- One a year. It closes the right side of a small gearbox and ties it to a base sheet.
- Datum: wheel axis at the robot's mid-plane; x right, y forward, z up. Positions are (y, z).
- Centre frame: meets at x 7.6. Tapping screws 3 x 15, heads 5.7 across, at (26.3, ±8.1) and (-11.8, 8.1); the last meets a boss at x 12.3.
- Brass eyelets 4 mm across, flanges inward: on x 20.4 at (0, 0), on x 16.5 at (-10.9, -8.1) and (-13.6, 0).
- Countershaft, 3.5 mm, at (13.5, 0), ends at x 20.6.
- Gears up to 21.7 across on both shafts, out to x 19.9 and 17.6.
- Motor: 20.1 high, 15.1 wide, axis x 7.6, y 31 to 56. Its nose, 6.15 across, reaches back to y 29.3; the pinion on its shaft is 5.3 across. It must come out forward with this part in place.
- Sheet at z -11.5, M3 screw at x 25.8, y 7.5.
- Wheel hub begins at x 32.8.
- Load: 13 N across the axle's eyelet from the wheel.

The motor must be held, yet come out without opening the gearbox, so the shell carries a sprung arm. Its hook stands 0.3 mm behind the motor and overlaps it by 0.8. The arm is 1.5 thick and free over about 17 mm, so springing it clear strains its root by 1.5 x 1.5 x 0.8 / 17.3² = 0.6%. PA12 takes that, and powder printing makes arm, hood and bosses in one go without a mould.

The side wall is 1.6 mm thick. The axle's boss reaches out to x 24.5, well short of the wheel, to give its eyelet a seat of full length. The eyelets' seats are printed 0.2 small and reamed to 3.97. The countershaft ends in a blind boss, reamed to 3.6, with its floor at x 20.9, so the shaft is shut in with 0.3 of play.

One lug, 2 mm thick, takes the M3 screw in a slot 3.3 wide and 4.6 long across the robot, which absorbs the print's error in width.

The part in CadQuery (millimetres):

```python
"""Right shell. Drawn from the brief's datum, but with x forward, y up and z outward to the right: the brief's y, z and x."""

import math
import cadquery as cq

LUG_X = 25.8
LUG_Y = 7.5
MODULE = 0.5
SMALL_TEETH = 12
LARGE_TEETH = 42
CENTRES = MODULE * (SMALL_TEETH + LARGE_TEETH) / 2
LEAD_IN = 0.3
EYELET_D = 4
EYELET_BORE = 3.6
SEAT_LEAD = 0.4
END_PLAY = 0.3
GUIDE_PLAY = 0.2
REAMED_PRESS, REAM_STOCK = 0.03, 0.2  # seats are drawn as printed, so much under their reamers
UNREAMED = 1.7  # the end of a blind seat lies beyond the reamer, and is printed at full size
BOX_HALF_H = 11.5
WALL_IN = 20.4
WALL_OUT = 22
SEAM = 7.6
NECK_IN, NECK_OUT, SIDE_OUT = 14.8, 16.4, 17.9
SHOULDER_FROM, SHOULDER_TO = 19, 22.2
HOOD_FROM, BULKHEAD, MOTOR_AT, HOOD_TO = 21.5, 29.6, 31, 39
HOOD_IN, HOOD_FLAT, SIDE_HALF_H = 10.2, 11, 7.9
DECK_UNDER, DECK_TOP, WINDOW_STEP = 9.1, 10.4, 6.5
FRONT_WINDOW, REAR_WINDOW = (2.6, 13.5), (5.9, 16.3)
ROW_H, LOBE_R, BOSS_D = 8.1, 3.4, 6.2
LOW_ROW, MID_ROW, TIE_ROW = (-10.9, -ROW_H), (-13.6, 0), (-11.8, ROW_H)
SPARE_ROWS = [LOW_ROW, MID_ROW]
AXLE_HOLE, COUNTER_HOLE = (0, 0), (CENTRES, 0)
SCREW_Y = 26.3
FRONT_SCREWS = [(SCREW_Y, ROW_H), (SCREW_Y, -ROW_H)]
SCREW_CLEAR = 3.3
HEAD_ROOM = 3.1
TIE_SEAM, TIE_PAD, TIE_PAD_SIZE = 12.3, 19, 4.6
ROW_OUTER = 16.5
BOSS_OUT = 24.5
AXLE_BOSS_D = 7
COUNTER_BOSS_OUT = 18
COUNTER_FLOOR = 20.9
NOSE_HOLE, SEAT_D = 6.3, 20.4
RIB_T = 1
GUIDE_H = 3.8
ARM_END, ARM_HALF_H = 49, 5.5
HOOK_FROM, HOOK_UNDER, HOOK_TOP, HOOK_H, HOOK_T, HOOK_BARB = 46.5, 18.3, 19.7, 7, 1.6, 0.8
LUG_T, LUG_BASE, LUG_R, LUG_SLOT, LUG_SLOT_L = 2, 11, 3.6, 3.3, 4.6
MOTOR_FLATS = 15.1
MOTOR_L = 25
NOSE_L = 1.7
HOOK_AT = MOTOR_AT + MOTOR_L + END_PLAY
EYELET_REAMER = EYELET_D - REAMED_PRESS


def level(z):
    return cq.Workplane("XY", origin=(0, 0, z))


def polar(radius, angle):
    return radius * math.cos(angle), radius * math.sin(angle)


def plan_prism(points, height=40):
    """An outline (forward, outward) of the gearbox, drawn through its height."""
    return cq.Workplane("XZ").polyline(points).close().extrude(height / 2, both=True)


def housing():
    """The gearbox from the side: three lobes at the rear, square at the hood's end."""
    beyond = cq.Workplane("XY", origin=(HOOD_TO, 0, 0)).box(
        2 * LOBE_R, 4 * BOX_HALF_H, 2 * WALL_OUT, centered=(False, True, False))
    return (
        level(SEAM)
        .polyline([LOW_ROW, (HOOD_TO, -ROW_H), (HOOD_TO, ROW_H), TIE_ROW, MID_ROW]).close()
        .offset2D(LOBE_R)
        .extrude(WALL_OUT - SEAM)
        .cut(beyond)
    )


def gear_room(floor):
    """The room for gears and pinion between the seam and a wall at floor."""
    outside, under = BOX_HALF_H + 2, MID_ROW[0] - 2 * LOBE_R
    mouth = [(under, -outside), (HOOD_FROM, -outside), (HOOD_FROM, -HOOD_IN), (BULKHEAD, -HOOD_IN), (BULKHEAD, HOOD_IN),
             (HOOD_FROM, HOOD_IN), (HOOD_FROM, outside), (under, outside)]
    posts = (
        level(SEAM)
        .pushPoints([(y + BOSS_D / 2, math.copysign(ROW_H + BOSS_D / 2, z)) for y, z in FRONT_SCREWS])
        .rect(2 * BOSS_D - 0.4, 2 * BOSS_D)
        .extrude(floor - SEAM)
        .edges("|Z").fillet(BOSS_D / 2)
    )
    return level(SEAM).polyline(mouth).close().extrude(floor - SEAM).cut(posts)


def deck(wall, hand):
    """The deck over the gears, from a wall to the stepped edge of its window; hand is 0 for the centre frame, 1 for a shell."""
    rear, front, edge = TIE_ROW[0], HOOD_FROM + 1, (REAR_WINDOW[hand], FRONT_WINDOW[hand])
    corners = [(rear, wall), (rear, edge[0]), (WINDOW_STEP, edge[0]), (WINDOW_STEP, edge[1]), (front, edge[1]), (front, wall)]
    return plan_prism(corners, DECK_TOP - DECK_UNDER).translate((0, (DECK_UNDER + DECK_TOP) / 2, 0))


def hood_shoulders():
    """What is cut from the hood's two outer corners."""
    return (
        cq.Workplane("YZ", origin=(MOTOR_AT, 0, 0))
        .polyline([(SIDE_HALF_H, NECK_OUT), (BOX_HALF_H, HOOD_FLAT), (BOX_HALF_H, NECK_OUT)]).close()
        .extrude(HOOK_FROM - MOTOR_AT)
        .mirror("XZ", union=True)
    )


def seat(reamer, depth, blind):
    """Down from a boss's face: a lead-in, then the bore with its stock for that reamer."""
    bore = (reamer - REAM_STOCK) / 2
    hole = (
        cq.Workplane("XZ")
        .polyline([(0, 0), (0, -depth), (bore, -depth), (bore, -SEAT_LEAD), (reamer / 2 + LEAD_IN, 0)]).close()
        .revolve(360, (0, 0, 0), (0, 1, 0))
    )
    if blind:
        hole = hole.union(level(-depth).circle(reamer / 2).extrude(UNREAMED))
    return hole


rear, front = MID_ROW[0] - 2 * LOBE_R, HOOK_AT + HOOK_T
wall = WALL_OUT - WALL_IN
outside = plan_prism([(rear, 0), (front, 0), (front, NECK_OUT), (SHOULDER_TO, NECK_OUT), (SHOULDER_FROM, WALL_OUT), (rear, WALL_OUT)])
inside = plan_prism([(rear, 0), (front, 0), (front, NECK_IN), (HOOD_FROM - 0.3, NECK_IN), (SHOULDER_FROM - 1, WALL_IN), (rear, WALL_IN)])
# pad behind the rear screw's head
pad = cq.Workplane("XY", origin=(TIE_ROW[0] - 2 * TIE_PAD_SIZE, 0, TIE_PAD)).box(
    3 * TIE_PAD_SIZE, 3 * TIE_PAD_SIZE, wall, centered=False)
room = gear_room(WALL_OUT).intersect(inside).cut(deck(WALL_IN, 1)).cut(pad)
shell = housing().intersect(outside).cut(room)

# Hood over the motor
motor_seat = cq.Workplane("YZ", origin=(MOTOR_AT, 0, SEAM)).circle(SEAT_D / 2).extrude(MOTOR_L)
nose = cq.Workplane("YZ", origin=(BULKHEAD, 0, SEAM)).circle(NOSE_HOLE / 2).extrude(2 * NOSE_L, both=True)
shell = shell.cut(hood_shoulders()).cut(motor_seat).cut(nose)
guide_under = SEAM + MOTOR_FLATS / 2 + GUIDE_PLAY
guides = (  # guides on the motor's flat
    level(guide_under)
    .pushPoints([(BULKHEAD + wall / 2, z) for z in (GUIDE_H, -GUIDE_H)])
    .box(HOOD_TO - BULKHEAD - wall / 2, RIB_T, NECK_OUT - guide_under, centered=(False, True, False))
)
shell = shell.union(guides)

# Side plate, sprung arm and hook
edge = [(SHOULDER_FROM + 1.5, ROW_H - HEAD_ROOM), (BULKHEAD, ROW_H - HEAD_ROOM), (BULKHEAD, BOX_HALF_H - 0.3), (MOTOR_AT, BOX_HALF_H - 0.3),
        (MOTOR_AT, SIDE_HALF_H), (HOOD_TO, SIDE_HALF_H), (ARM_END, ARM_HALF_H)]
plate = level(NECK_OUT).polyline([(y, -z) for y, z in edge] + edge[::-1]).close().extrude(SIDE_OUT - NECK_OUT)
step = cq.Workplane("XY", origin=(HOOK_FROM, 0, SIDE_OUT)).box(
    ARM_END - HOOK_FROM, HOOK_H, HOOK_UNDER - SIDE_OUT, centered=(False, True, False))
arm = cq.Workplane("XY", origin=(HOOK_FROM, 0, HOOK_UNDER)).box(
    front - HOOK_FROM, HOOK_H, HOOK_TOP - HOOK_UNDER, centered=(False, True, False))
tip = SEAM + MOTOR_FLATS / 2 - HOOK_BARB
hook = cq.Workplane("XY", origin=(HOOK_AT, 0, tip)).box(
    HOOK_T, HOOK_H, HOOK_UNDER - tip, centered=(False, True, False))
shell = shell.union(plate).union(step).union(arm).union(hook)
shell = shell.cut(plan_prism([(HOOK_AT + HOOK_T / 2, tip), (front, tip), (front, tip + HOOK_BARB + 0.1)]))  # lead-in
shell = shell.cut(plan_prism([(front, HOOK_TOP - 1), (front, HOOK_TOP), (front - 1, HOOK_TOP)]))

# Bosses, inward and outward
for places, end in ((SPARE_ROWS, ROW_OUTER), ([TIE_ROW], TIE_SEAM), ([COUNTER_HOLE], COUNTER_BOSS_OUT)):
    shell = shell.union(level(end).pushPoints(places).circle(BOSS_D / 2).extrude(WALL_IN - end))
shell = shell.union(level(WALL_OUT).pushPoints(SPARE_ROWS).circle(BOSS_D / 2).extrude(BOSS_OUT - WALL_OUT))
shell = shell.union(level(WALL_OUT).circle(AXLE_BOSS_D / 2).extrude(BOSS_OUT - WALL_OUT))
shell = shell.edges(">Z").fillet(LEAD_IN)
corner_room = (  # the corner of the side wall is left open for the rear screw's head
    cq.Workplane("XY", origin=(TIE_ROW[0] - 3 * HEAD_ROOM, TIE_ROW[1] - HEAD_ROOM, WALL_IN))
    .box(4 * HEAD_ROOM, 4 * HEAD_ROOM, wall, centered=False)
    .edges("|Z").fillet(HEAD_ROOM / 2)
)
shell = shell.cut(corner_room)

# Lug
corner = polar(LUG_R, math.radians(25))
lug = (
    cq.Workplane("XZ", origin=(LUG_Y, -BOX_HALF_H, LUG_X))
    .moveTo(-LUG_BASE / 2, WALL_OUT - LUG_X)
    .lineTo(LUG_BASE / 2, WALL_OUT - LUG_X)
    .lineTo(*corner)
    .threePointArc((0, LUG_R), (-corner[0], corner[1]))
    .close()
    .moveTo(0, 0)
    .slot2D(LUG_SLOT_L, LUG_SLOT, 90)
    .extrude(-LUG_T)
)
shell = shell.union(lug)

# Holes
seats = [*[(EYELET_REAMER, place, ROW_OUTER, BOSS_OUT) for place in SPARE_ROWS], (EYELET_REAMER, AXLE_HOLE, WALL_IN, BOSS_OUT),
         (EYELET_BORE, COUNTER_HOLE, COUNTER_BOSS_OUT, COUNTER_FLOOR)]
for reamer, place, mouth, end in seats:
    hole = seat(reamer, end - mouth, blind=end < BOSS_OUT)
    shell = shell.cut(hole.rotate((0, 0, 0), (1, 0, 0), 180).translate((*place, mouth)))
shell = shell.cut(cq.Workplane("XY").pushPoints([*FRONT_SCREWS, TIE_ROW]).circle(SCREW_CLEAR / 2).extrude(WALL_IN))

result = shell
```
